We need the large gear for the repeated reduction stages of a small, greased robot gearbox. It fixes to a brass pinion's knurled seat, 5.06 mm across and 2.4 mm long, which ends at a shoulder formed by that pinion's teeth.

It is driven by another pinion of 13 teeth, module 0.5, 20 degrees, shifted outward by 0.3 module, on a shaft 12.25 mm away. Each stage should reduce by about 2.8 to 1. In one position a motor's gear turns alongside, with its tooth tips level with the seat's free end, 2.4 mm from the shoulder. The worst torque is 0.073 N m with a wheel held; the fastest one turns at about 1,300 rpm. Six go in each robot, thirty a year.

At module 0.5, centres of 12.25 mm make 49 teeth in all, so this gear has 36 and the stage gives 2.77 to 1. Its profile is shifted inward by 0.3 module to balance the pinion's outward shift.

Using the whole 2.4 mm seat would make the gear rub on the motor's pinion. At 2 mm wide and pressed up to the shoulder, it clears by 0.4 mm.

That width is enough: the tooth force is 0.073 / 0.009 = 8 N, or about 8 / (2 x 0.5 x 0.4) = 20 MPa at the tooth's foot, which acetal bears. Acetal also runs quietly on brass.

The blank's 5 mm bore is reamed first and the teeth are hobbed on it, so they run true to the seat. The bore is chamfered on the side that meets the shoulder.

CAD program (build123d, mm):

```python
"""Cluster wheel."""

from math import acos, cos, pi, radians, sin, tan
from build123d import *

MOUTH = 0.2
MODULE = 0.5
PRESSURE_ANGLE = 20
SHIFT = 0.3
BACKLASH = 0.04
WHEEL_TEETH = 36
GEAR_BORE = 5
WHEEL_W = 2


def upside_down(x, y, z):
    return Location((x, y, z), (180, 0, 0))


def mouth(d, place):
    """The lead-in of a hole, on a face that looks along the place's z."""
    with Locations(place):
        CounterSinkHole(d / 2, d / 2 + MOUTH, 2 * MOUTH, 90)


def bore(d, below=None, above=None):
    """A through hole on the z axis, with a lead-in on the face below, the face above, or both."""
    Hole(d / 2)
    if below is not None:
        mouth(d, upside_down(0, 0, below))
    if above is not None:
        mouth(d, Location((0, 0, above)))


def tip_radius(teeth, shift):
    return MODULE * (teeth / 2 + 1 + shift)


def gear_outline(teeth, shift, backlash=BACKLASH):
    """Involute teeth, the first one on +x."""
    alpha, pitch = radians(PRESSURE_ANGLE), MODULE * teeth / 2
    base, tip, root = pitch * cos(alpha), tip_radius(teeth, shift), pitch - MODULE * (1.25 - shift)
    involute = lambda a: tan(a) - a
    half = lambda r: (MODULE * (pi / 2 + 2 * shift * tan(alpha)) - backlash) / (2 * pitch) + involute(alpha) - involute(acos(min(base / r, 1)))
    at = lambda r, a: (r * cos(a), r * sin(a))
    foot = max(base, root)
    edges = []
    for k in range(teeth):
        middle, gap = 2 * pi * k / teeth, pi / teeth
        for way in (-1, 1):
            edges.append(Edge.make_three_point_arc(*[at(r, middle + way * half(r)) for r in (foot, (foot + tip) / 2, tip)]))
            if foot > root:
                edges.append(Edge.make_line(at(root, middle + way * half(root)), at(foot, middle + way * half(foot))))
        edges.append(Edge.make_three_point_arc(*[at(tip, middle + way * half(tip)) for way in (-1, 0, 1)]))
        edges.append(Edge.make_three_point_arc(at(root, middle + half(root)), at(root, middle + gap), at(root, middle + 2 * gap - half(root))))
    return Face(Wire(edges))


with BuildPart() as wheel:
    extrude(gear_outline(WHEEL_TEETH, -SHIFT), WHEEL_W, dir=(0, 0, 1))
    bore(GEAR_BORE, above=WHEEL_W)

result = wheel.part
```
